Main spar of a UAV's detachable outer wing panel. Distances are from the aircraft's centreline.
- The panel runs from 715.6 to 2,450 mm, with a tip cap to 2,495.
- A 41.275 mm square joiner tube is bonded inside the spar's inner end, as far as 965 mm.
- Ribs have square openings of 44.65 mm, at 719, 900, 1,075, 1,247, 1,510, 1,700, 1,915, 2,135, 2,353 and 2,448.5 mm, and are glued to it.
- At 1,135 mm an upright M6 bolt in a 9.525 mm sleeve holds a lift boom, which pushes up with 534 N at full thrust.
- Flight load at 3 g: 436 N per metre upward, out to the tip.
- Mass matters throughout, most of all towards the tip.

Bending is greatest where the joiner ends: 436 × 1.53² / 2 = 510 N m. A 44.45 mm square tube with 1.4 mm wall has a section modulus of 3,354 mm³, so it sees 152 MPa there, and about 145 at the sleeve's hole. 6061-T6 yields near 276, so stock tube that is only sawn and drilled is enough. The 41.65 mm bore leaves room for glue round the joiner.

The load falls with the square of the distance to the tip, and a constant tube is too heavy out there. I drill 25 mm holes at a 45 mm pitch: through the upright webs from 1,290 mm, and through the top and bottom only from 1,672 mm, since those faces carry the bending. The two rows are staggered. Holes that would fall at a rib are left out, so each rib keeps its glue face. Together they save about 140 g a spar.

The part in FreeCAD (millimetres):

```python
"""Panel spar."""

import FreeCAD as App
import Part
from FreeCAD import Vector

CENTRE_X, PANEL_GAP = 715, 0.6
TIP_X = 2450
PANEL_X = CENTRE_X + PANEL_GAP
SPAR = 44.45
PANEL_SPAR_WALL, SPAR_WINDOW, SPAR_WINDOWS_X = 1.4, 25, (range(1290, 2420, 45), range(1672, 2420, 45))  # lightening holes beyond the lift boom: in its webs, and further out in its flanges
RIB_T = 3
PANEL_RIBS = (719, 900, 1075, 1247, 2353, 2448.5)
BAY_RIBS = (1510, 1700, 1915, 2135)
LIFT_X = 1135
CRUSH_HOLE = 9.6
Y = Vector(0, 1, 0)
Z = Vector(0, 0, 1)


def drilled(at, along, d, length, lead=1):
    return Part.makeCylinder(d / 2, lead + length + 1, at - along * lead, along)


def drill(piece, bores):
    """Cuts the holes out of the piece that is being built."""
    for b in bores:
        piece = piece.cut(b)
    return piece


def box_tube(size, wall, x0, x1, bores=()):
    inner = size - 2 * wall
    outside = Part.makeBox(x1 - x0, size, size, Vector(x0, -size / 2, -size / 2))
    inside = Part.makeBox(x1 - x0 + 2, inner, inner, Vector(x0 - 1, -inner / 2, -inner / 2))
    return drill(outside.cut(inside), bores)


def spar_holes(size, xs):
    return [drilled(Vector(x, 0, size / 2), Z * -1, CRUSH_HOLE, size) for x in xs]


def panel_spar_holes():
    windows = [
        drilled(Vector(x, 0, 0) + out * (SPAR / 2), out * -1, SPAR_WINDOW, SPAR)
        for out, xs in zip((Y, Z), SPAR_WINDOWS_X)
        for x in xs
        if all(abs(x - rib) > SPAR_WINDOW / 2 + RIB_T for rib in PANEL_RIBS + BAY_RIBS)
    ]
    return spar_holes(SPAR, [LIFT_X]) + windows


PANEL_SPAR_X = (PANEL_X, TIP_X - 1)

result = box_tube(SPAR, PANEL_SPAR_WALL, *PANEL_SPAR_X, panel_spar_holes())
Part.show(result)
```
